On a battery's management board, 100 A arrives through one cable and has to spread evenly along a row of eight transistors. Design the conductor between them; with one for each side of the switch, 6,000 are needed a year.

The transistors are 10 wide at a pitch of 14, so the row is 108 long, and the conductor's middle lies at the row's middle. It is soldered flat to the board. The cable has an M6 ring lug, 2 thick and 14 wide, bolted on from the front, and nothing may touch the board underneath. From the conductor's centre line, a heat sink starts at least 13.5 away on one side and the board ends at least 12 away on the other. The lug is tightened and loosened in service, so the solder must not be the thread's only hold.

Feeding the row at its middle halves the current in each direction. A strip of copper 18 x 2 then carries 50 A / 36 mm² = 1.4 A/mm², and 2.7 beside the bolt's hole. It is 120 long, so it covers the whole row, and it keeps at least 4.5 from the heat sink.

The middle rises to a bridge 30 long with its top 12 above the board. An M6 clinch nut sits in an 8.7 hole under it, so the thread is held by the copper and not by solder. An M6 x 12 bolt, through the lug and 3.2 of washers, reaches 6.8 below the top and ends 5.2 above the board.

The two feet are soldered along the board, and their corners are rounded by 3. The four bends and the hole suit a progressive die, which makes the bar in one pass. Tin plating keeps it solderable and the lug's contact clean.

CAD program (FreeCAD, mm):

```python
"""BMS busbar. Its feet are soldered along the switch stage; the bridge takes a lug M6."""

import FreeCAD as App
import Part
from FreeCAD import Vector

M4 = 4
M5 = 5
M6 = 6
CLINCH = {M4: (5.4, 7.9, 2), M5: (6.4, 8.7, 2), M6: (8.7, 11, 4)}  # clinch nuts: hole, body, height
BUS_T = 2
BUS_CORNER = 3
TAP_L = 120
TAP_W = 18
TAP_H = 12
TAP_BRIDGE = 30

end, leg = TAP_L / 2, TAP_BRIDGE / 2
inside = leg - BUS_T
section = [
    (end, 0), (end, BUS_T), (leg, BUS_T), (leg, TAP_H), (-leg, TAP_H), (-leg, BUS_T), (-end, BUS_T),
    (-end, 0), (-inside, 0), (-inside, TAP_H - BUS_T), (inside, TAP_H - BUS_T), (inside, 0),
]
points = [Vector(x, -TAP_W / 2, z) for x, z in section]
bar = Part.Face(Part.makePolygon(points + points[:1])).extrude(Vector(0, TAP_W, 0))


def bends(shape, *heights):
    """The edges across the bar at these heights, without those at its ends."""
    return [
        e for e in shape.Edges
        if abs(e.CenterOfMass.y) < 1e-4
        and abs(e.CenterOfMass.x) < leg + 1e-4
        and any(abs(e.CenterOfMass.z - z) < 1e-4 for z in heights)
    ]


# bends have BUS_T as inner radius
bar = bar.makeFillet(BUS_T, bends(bar, BUS_T, TAP_H - BUS_T))
bar = bar.makeFillet(2 * BUS_T, bends(bar, 0, TAP_H))

corners = [
    e for e in bar.Edges
    if abs(abs(e.CenterOfMass.x) - end) < 1e-4 and abs(abs(e.CenterOfMass.y) - TAP_W / 2) < 1e-4
]
bar = bar.makeFillet(BUS_CORNER, corners)
bar = bar.cut(Part.makeCylinder(CLINCH[M6][0] / 2, 2 * TAP_H))

result = bar
Part.show(result)
```
